This is the bottom third of a robot's eight-sided column, standing on a mobile base. Only one is made. Heights are in mm above the base's top plate; angles run from straight ahead toward the left.

- Plate: 3 thick, 3.5 holes on a 12 grid out to radius 130, reachable from below.
- Bumper: its rim starts at radius 156 and moves 4 back. It carries a receiver 20.5 across, 154.5 ahead of centre and 10 high.
- Leads, 4.5 thick at most, rise through a 36 × 22 hole centred 84 behind centre, and must be held at the rear corner.
- Next section: 274 across corners, one corner ahead, lower edge at 281.5. Its spigot lies 4.3 inside the outer flats, is 2.5 thick and ends at 264. Barbs 12 wide stand out 1.1, from 1.5 to 4.8 above that end, at 22.5°, 112.5°, 202.5° and 292.5°. A 7 wide slot is at 157.5°.
- A bump puts 36 N m on the foot.
- No screws in view.

The foot has to spread 36 N m over a thin plate. I use eight M3 screws from below, on grid holes 107 from the centre. The worst one carries 36,000 × 96 / 46,080 = 75 N. They pass through bosses 9 high with 4 mm holes, so with nuts on top they float and forgive the print's scatter.

One piece with inward ledges and pockets suits sintered PA12. The foot, 298 across, is wider than our chamber's short side, so it prints on its side. It stays 3 clear of the bumper's rim at full travel, and a round notch clears the receiver.

The walls and floor are 4. A 196 bore in the floor passes the leads, and a gusset in each corner ties wall to floor.

At the top, a ledge 15 down carries the spigot. Four pockets in the wall take the barbs with 0.5 of upward play, and a 6 wide rib enters the slot, so the next section fits only one way. A split eye 170 up grips the lead.

CAD program (build123d, mm):

```python
"""Lower shell.

z = 0 is the floor; the top of the base's plate, from which the brief counts heights, is at z = 87. The front is -y and the left is +x.
"""

import math
from build123d import *

COLUMN_R = 137  # to the corners of the octagon
SHELL_WALL = 4
FOOT_R, FOOT_TOP_R, FOOT_EDGE, FOOT_TOP = 149, 138, 1.5, 96
FOOT_BORE, FOOT_FLOOR = 196, 4
FOOT_NOTCHES, FOOT_NOTCH_DEPTH = ((21, 3), (50, 15)), 3  # angle and span, on each side
LOWER_TOP = 366
LIP_DEPTH, LIP_WALL, LIP_PLAY, LEDGE = 15, 2.5, 0.3, 4  # the lock between two sections
CATCH_W = 12
BARB = 0.8
BARB_TOP = 4.8
CATCH_PLAY = 0.5
SEAM_KEY_ANGLE, SEAM_KEY_W = 157.5, 6  # a rib that lets a section on only one way round
LEAD_D, CLIP_Y, CLIP_HEIGHT = 4.5, 124, 170  # the computer's lead, and its clip in each section below the head
BASE_TOP = 87
GRID = 12
FOOT_SCREWS = [(sx * i * GRID, sy * j * GRID) for i, j in ((8, 4), (4, 8)) for sx in (1, -1) for sy in (1, -1)]
FOOT_HOLE = 4  # in the foot: with nuts above it, the screws float and take up the print's scatter
NOTCH_Y, NOTCH_D = -156.5, 38
UP = (Align.CENTER, Align.CENTER, Align.MIN)
CUT = Mode.SUBTRACT
ORIGIN = [(0, 0)]


def polar(radius, angle):
    return radius * math.sin(math.radians(angle)), -radius * math.cos(math.radians(angle))


def around(middle, size):
    return middle - size / 2, middle + size / 2


def block(xs, ys, zs, mode=Mode.ADD):
    with Locations((sum(xs) / 2, sum(ys) / 2, sum(zs) / 2)):
        Box(abs(xs[1] - xs[0]), abs(ys[1] - ys[0]), abs(zs[1] - zs[0]), mode=mode)


def rounds(spots, d, span, mode=Mode.ADD, plane=Plane.XY):
    """Bosses or holes at the spots of a plane, between two levels."""
    with Locations(*[plane.location * Pos(x, y, min(span)) for x, y in spots]):
        Cylinder(d / 2, abs(span[1] - span[0]), align=UP, mode=mode)


def ring(profile, start=0, end=360, mode=Mode.ADD):
    """A profile of (radius, z), revolved between two angles."""
    with BuildSketch(Plane.XZ.rotated((0, 0, start - 90))) as section:
        Polygon(*profile, align=None)
    revolve(section.sketch, Axis.Z, end - start, mode=mode)


def band(radii, zs, start=0, end=360, mode=Mode.ADD):
    ring([(radii[0], zs[0]), (radii[1], zs[0]), (radii[1], zs[1]), (radii[0], zs[1])], start, end, mode)


def prism(outline, span, plane=Plane.XY, mode=Mode.ADD):
    with BuildSketch(plane.offset(min(span))) as section:
        Polygon(*outline, align=None)
    extrude(section.sketch, abs(span[1] - span[0]), dir=plane.z_dir, mode=mode)


def turned(radius, angle, z=0):
    """A place at a radius and an angle round the column's axis, with -y pointing outward."""
    return Location((*polar(radius, angle), z), (0, 0, angle))


FLAT_R = COLUMN_R * math.cos(math.radians(22.5))
LIP_INSET = SHELL_WALL + LIP_PLAY
CATCH_ANGLES = (22.5, 112.5, 202.5, 292.5)


def octagon(inset, zs, mode=Mode.ADD):
    with BuildSketch(Plane.XY.offset(zs[0])) as section:
        RegularPolygon((FLAT_R - inset) * COLUMN_R / FLAT_R, 8)
    extrude(section.sketch, zs[1] - zs[0], mode=mode)


def socket(top):
    """The ledge, the key and the four pockets inside a section's upper end."""
    seat, inside = top - LIP_DEPTH, FLAT_R - SHELL_WALL
    with BuildPart() as ledge:
        octagon(0, (seat - LEDGE, seat))
        octagon(LIP_INSET + LIP_WALL, (seat - LEDGE, seat), CUT)
    add(ledge.part)
    half, tip = SEAM_KEY_W / 2, top - 2
    key = [(-half, seat), (half, seat), (half, tip - 2), (half - 1.5, tip), (1.5 - half, tip), (-half, tip - 2)]
    prism(key, (-LIP_PLAY - LIP_WALL, 1), Plane(turned(inside, SEAM_KEY_ANGLE) * Plane.XZ.location))
    for angle in CATCH_ANGLES:
        with Locations(turned(inside, angle)):
            block(around(0, CATCH_W + 2), (-BARB - 0.6, 0.1), (seat + 1, seat + BARB_TOP + CATCH_PLAY), CUT)
        plane = Plane.XZ.rotated((0, 0, angle - 90))
        prism([(inside - 0.1, top - 3.3), (inside + BARB + 0.5, top), (inside - 0.1, top)], around(0, CATCH_W + 2), plane, CUT)


def lead_clip(z):
    """A split eye in the rear corner, which grips the lead."""
    zs = around(z, 8)
    block(around(0, 4), (CLIP_Y, COLUMN_R - SHELL_WALL + 1), zs)
    rounds([(0, CLIP_Y)], LEAD_D + 4.5, zs)
    rounds([(0, CLIP_Y)], LEAD_D, zs, CUT)
    block(around(0, LEAD_D - 1), (CLIP_Y - 6, CLIP_Y), zs, CUT)


with BuildPart() as shell:
    ring([(0, BASE_TOP), (FOOT_R, BASE_TOP), (FOOT_R, BASE_TOP + FOOT_EDGE), (FOOT_TOP_R, FOOT_TOP), (0, FOOT_TOP)])
    rounds([(0, NOTCH_Y)], NOTCH_D, (BASE_TOP, FOOT_TOP), CUT)
    for side in (1, -1):
        for angle, span in FOOT_NOTCHES:
            band((FOOT_R - FOOT_NOTCH_DEPTH, FOOT_R + 1), (BASE_TOP, FOOT_TOP), *around(side * angle, span), CUT)
    octagon(0, (FOOT_TOP, LOWER_TOP))
    octagon(SHELL_WALL, (BASE_TOP + FOOT_FLOOR, LOWER_TOP), CUT)
    rounds(ORIGIN, FOOT_BORE, (BASE_TOP, FOOT_TOP), CUT)
    rounds(FOOT_SCREWS, 10, (BASE_TOP, FOOT_TOP))
    rounds(FOOT_SCREWS, FOOT_HOLE, (BASE_TOP, FOOT_TOP), CUT)
    for angle in range(0, 360, 45):  # a gusset in each corner
        corner = COLUMN_R - SHELL_WALL + 1
        prism([(FOOT_BORE / 2 + 6, BASE_TOP + 1), (corner, BASE_TOP + 1), (corner, BASE_TOP + 50)], around(0, 3), Plane.XZ.rotated((0, 0, angle)))
    socket(LOWER_TOP)
    lead_clip(BASE_TOP + CLIP_HEIGHT)

result = shell.part
```
